A PTFE shaft seal, 50 × 72 × 8 mm, keeps stray deionised water out of a dryer's spindle bearings and needs a track to run on at 2,800 rpm. The track sits on a soft 316L shaft with a 40.01 mm seat; measured forward from the front bearing's inner ring, the seat is cylindrical for 13.9 mm before a taper begins, the seal's lip touches at 9 to 10 mm, and a removable hub starts at 16 mm. The shaft is pushed in from the rear, nose first through the lip, which points forward, and 40 machines a year each need one.

The lip rubs at π × 0.05 × 2,800 / 60 = 7.3 m/s and would wear a groove in soft 316L, which cannot be hardened by quenching. A separate sleeve of 420 stainless can. It is turned, hardened to 52 HRC and ground.

The track is 50 mm across and 11 mm long, so the lip runs 1 mm inside its front edge. From there a cone falls to 46 mm over 3.5 mm. It spreads the lip as the shaft comes through from behind; a square edge would fold or cut it.

The bore is 39.98 mm, a press of 0.03 mm on the seat. At 14.5 mm long the sleeve ends 1.5 mm short of the hub, so it stays in place when the hub is drawn off. A small chamfer at the rear of the bore starts it on the shaft.

Bore and track are ground in one holding, so that they run true to each other. The track is ground by plunging, which leaves no spiral marks to pump water under the lip.

The model, in FreeCAD:

```python
"""Seal sleeve. The hardened and ground track of the shaft seal. It goes in with the shaft from the rear, the way the lip points, and stays there when the hub is drawn."""

import FreeCAD as App
import Part
from FreeCAD import Vector

SEAL_SLEEVE = (50, 14.5)
SEAL_SLEEVE_LEAD = (46, 3.5)
SEAL_SLEEVE_PRESS = 0.03
BEARING = (40, 80, 18)  # two 6208
BEARING_FIT = 0.01  # k5
SEAL_SLEEVE_BORE = BEARING[0] + BEARING_FIT - SEAL_SLEEVE_PRESS


def turned(*profile):
    """A profile of (diameter, z), revolved about z."""
    points = [Vector(d / 2, 0, z) for d, z in profile]
    half = Part.Face(Part.makePolygon(points + points[:1]))
    return half.revolve(Vector(0, 0, 0), Vector(0, 0, 1), 360)


(d, length), (nose, lead) = SEAL_SLEEVE, SEAL_SLEEVE_LEAD
result = turned((SEAL_SLEEVE_BORE + 1, 0), (d, 0), (d, length - lead), (nose, length), (SEAL_SLEEVE_BORE, length), (SEAL_SLEEVE_BORE, 1))

Part.show(result)
```
